A drone's arm folds at a hinge. This part locks the hinge open, by hand and without tools. x runs outward along the arm from the plane where the two halves meet.

- Inner half: external thread M54 x 1.5 from x = -28 to -17, then 51 mm diameter up to the joint. Fixed covers begin at x = -29.5.
- Outer half: 51 mm diameter up to a shoulder at x = 17, then 46.4 mm, then a 40 mm tube. An O-ring at x = 22 stands out to 47.2 mm.
- Unlocked, the part slides outward along the arm and stays on it.
- Flight bends the joint with up to 122 N m. Hands give about 10 N m, gloved and wet.
- It must not run loose in vibration.
- 1,600 a year.

I make it a union nut. A lip behind the shoulder at x = 17 draws the halves together as the thread tightens. Ten newton metres gives about 930 N, which holds only some 20 N m closed. So the bore must help: at 51.1 mm it lies 0.1 mm over both halves and splints them beyond that.

The lip's bore is 46.7 mm. It passes the 46.4 mm body but squeezes the O-ring by a quarter millimetre all round, and that drag keeps the sleeve from turning. The lip is 11.5 mm long, so it covers the ring fully.

For wet gloves the outside is 60 mm across with twelve flutes, 1.4 mm deep. At 1,600 a year it pays to saw it from a fluted 6061 extrusion, so that no flute is milled. Bore, lip, thread and its run-out groove are turned in one chucking, which keeps them concentric. The outer end tapers.

The part in OpenSCAD (millimetres):

```openscad
// Lock sleeve. A union nut: its lip draws the outer half by its shoulder onto the inner half, and its bore splints the two.

$fn = 192;
eps = 0.01;

LOCK_D = 54;
LOCK_PITCH = 1.5;
COLLAR_END = 17;
SLEEVE_D = 60;
SLEEVE_FROM = -27.5;
SLEEVE_TO = 28.5;
SLEEVE_BORE = 51.1;
SLEEVE_LIP = 46.7;
SLEEVE_RELIEF = [-14, -11, 54.4];  // from, to, diameter
SLEEVE_NOSE = [[SLEEVE_D, 14], [56.5, 26], [53, SLEEVE_TO]];
SLEEVE_BAND = [[57, SLEEVE_FROM], [57, SLEEVE_FROM + 3], [SLEEVE_D, SLEEVE_FROM + 4.5]];
FLUTES = 12;
FLUTE_R = 6;
FLUTE_DEPTH = 1.4;

// A half section from (diameter, place along the axis).
module half_section(profile) {
    polygon([for (p = profile) [p[0] / 2, p[1]]]);
}

module sleeve_outside() {
    half_section(concat([[0, SLEEVE_FROM]], SLEEVE_BAND, SLEEVE_NOSE, [[0, SLEEVE_TO]]));
}

module sleeve_inside() {
    half_section([
        [-eps, SLEEVE_FROM - eps],
        [LOCK_D + 0.6, SLEEVE_FROM - eps],
        [LOCK_D + 0.6, SLEEVE_FROM],
        [LOCK_D, SLEEVE_FROM + 0.3],
        [LOCK_D, SLEEVE_RELIEF[1]],
        [LOCK_D - LOCK_PITCH, SLEEVE_RELIEF[1]],
        [SLEEVE_BORE, SLEEVE_RELIEF[1] + 0.7],
        [SLEEVE_BORE, COLLAR_END],
        [SLEEVE_LIP + 1, COLLAR_END],
        [SLEEVE_LIP, COLLAR_END + 1.5],
        [SLEEVE_LIP, SLEEVE_TO + eps],
        [-eps, SLEEVE_TO + eps]
    ]);
    translate([0, SLEEVE_RELIEF[0]])
        square([SLEEVE_RELIEF[2] / 2, SLEEVE_RELIEF[1] - SLEEVE_RELIEF[0]]);
}

module flutes() {
    for (i = [0 : FLUTES - 1])
        rotate(i * 360 / FLUTES)
            translate([SLEEVE_D / 2 + FLUTE_R - FLUTE_DEPTH, 0, SLEEVE_FROM - eps])
                cylinder(r = FLUTE_R, h = SLEEVE_TO - SLEEVE_FROM + 2 * eps);
}

module sleeve() {
    rotate([0, 90, 0])
        difference() {
            rotate_extrude()
                difference() {
                    sleeve_outside();
                    sleeve_inside();
                }
            flutes();
        }
}

sleeve();
```
